Please design the block that joins a robot's two upright neck plates and carries the turning head above them. Heights are from the top of the plates, y is forward.

The plates stand 4 to 21 mm either side of the middle, and their tops run from y = -19 to 19. Each ends in a tenon 13 mm high, from 7 to 18 mm out and from y = -12 to 14. A pilot hole for a 2.9 x 13 tapping screw enters each tenon from behind, 7 mm up.

Above sits a hub whose axis leans 32° forward. Its seat is 35 mm across and centred 42.7 mm up at y = 4.2. From it a 24 mm square spigot reaches 10 mm down, with two more such pilot holes at half its depth, one facing forward and one to the right.

The head weighs about 0.7 kg and hangs some 100 mm in front. Its drive can twist the hub with 4.9 N m. Build rate is 20 a year.

The head's weight makes only 0.7 x 9.81 x 0.1 = 0.7 N m, so the 4.9 N m twist governs. Square sockets take it by shape and leave the screws to hold things together.

The block is 44 x 40 mm at its sole and rises straight for 17 mm round the tenons. It then tapers to a 36 mm square on the tilted seat. At this volume it is a PETG filament print, made on its sole.

The tenon pockets have 0.1 mm of room at each side, 0.2 mm in front and none behind, where the screws draw the tenons up. They are 13.5 mm deep, so the block rests on the plates and not on the tenon ends. The spigot's pocket is 24.3 mm square and 10.4 mm deep for the same reason. The two spigot screws stand at right angles and draw it against two walls, which removes the play. Every screw has 4 mm of plastic under its head.

The model, in CadQuery:

```python
"""Neck top. The top of the plates, from which the brief counts heights, is at z = 124 here."""

import math

import cadquery as cq

BOTH = (1, -1)

PUSH = 0.1  # room round the tenons and the spigot
RUN = 0.5  # room beyond the ends of the tenons and the spigot
SHELL_SCREW = {"head_d": 5.5, "clear": 3.3}
SHELL_GRIP = 4
NECK_X = (4, 21)
NECK_TOP_Z = 124
TENON = ((7, 18), (-12, 14), 13)
TENON_SITES = [
    cq.Plane(origin=(12.5 * s, TENON[1][0] - SHELL_GRIP, NECK_TOP_Z + 7), xDir=(1, 0, 0), normal=(0, -1, 0))
    for s in BOTH
]
TURN_AT, TURN_TILT = (0, 10, 176), 32
NECK_SEAT, NECK_SPIGOT, NECK_SPIGOT_L = -11, 24, 10  # square spigot of the neck hub


def screw_holes(body, screw, sites, grip, above=60):
    """Counterbore and clearance hole under each screw's head."""
    for site in sites:
        start = cq.Workplane(site).workplane(offset=above)
        body = body.copyWorkplane(start).cboreHole(screw["clear"], screw["head_d"] + 0.9, above, above + grip)
    return body


tilt = math.radians(TURN_TILT)
TURN_FRAME = cq.Plane(origin=TURN_AT, xDir=(1, 0, 0), normal=(0, math.sin(tilt), math.cos(tilt)))

spigot_x = NECK_SPIGOT / 2 + SHELL_GRIP
spigot_z = NECK_SEAT - NECK_SPIGOT_L / 2
SPIGOT_SITES = [
    cq.Plane(origin=TURN_FRAME.toWorldCoords(point), xDir=TURN_FRAME.zDir, normal=way)
    for point, way in (
        ((spigot_x, 0, spigot_z), TURN_FRAME.xDir),
        ((0, spigot_x, spigot_z), TURN_FRAME.yDir),
    )
]

seat = cq.Location(TURN_FRAME) * cq.Location((0, 0, NECK_SEAT - PUSH))  # the hub lies on the crests of the layers
base = cq.Sketch().rect(2 * (NECK_X[1] + 1), 40).vertices().fillet(3).reset()
rim = cq.Sketch().rect(36, 36).vertices().fillet(8).reset()
top = (
    cq.Workplane("XY")
    .placeSketch(
        base.moved(cq.Location((0, 1, NECK_TOP_Z))),
        base.moved(cq.Location((0, 1, NECK_TOP_Z + 17))),
        rim.moved(seat),
    )
    .loft(ruled=True)
)

# pocket for the hub's spigot
pocket = NECK_SPIGOT + 3 * PUSH
top = top.cut(
    cq.Workplane(TURN_FRAME)
    .center(-PUSH / 2, -PUSH / 2)
    .rect(pocket, pocket)
    .extrude(NECK_SEAT - NECK_SPIGOT_L - RUN)
)

# pockets for the tenons
top = top.cut(
    cq.Workplane("XY", origin=(0, sum(TENON[1]) / 2 + PUSH, NECK_TOP_Z))
    .pushPoints([(s * sum(TENON[0]) / 2, 0) for s in BOTH])
    .rect(TENON[0][1] - TENON[0][0] + 2 * PUSH, TENON[1][1] - TENON[1][0] + 2 * PUSH)
    .extrude(TENON[2] + RUN)
)

top = screw_holes(top, SHELL_SCREW, TENON_SITES, SHELL_GRIP)
top = screw_holes(top, SHELL_SCREW, SPIGOT_SITES, SHELL_GRIP)

result = top
```
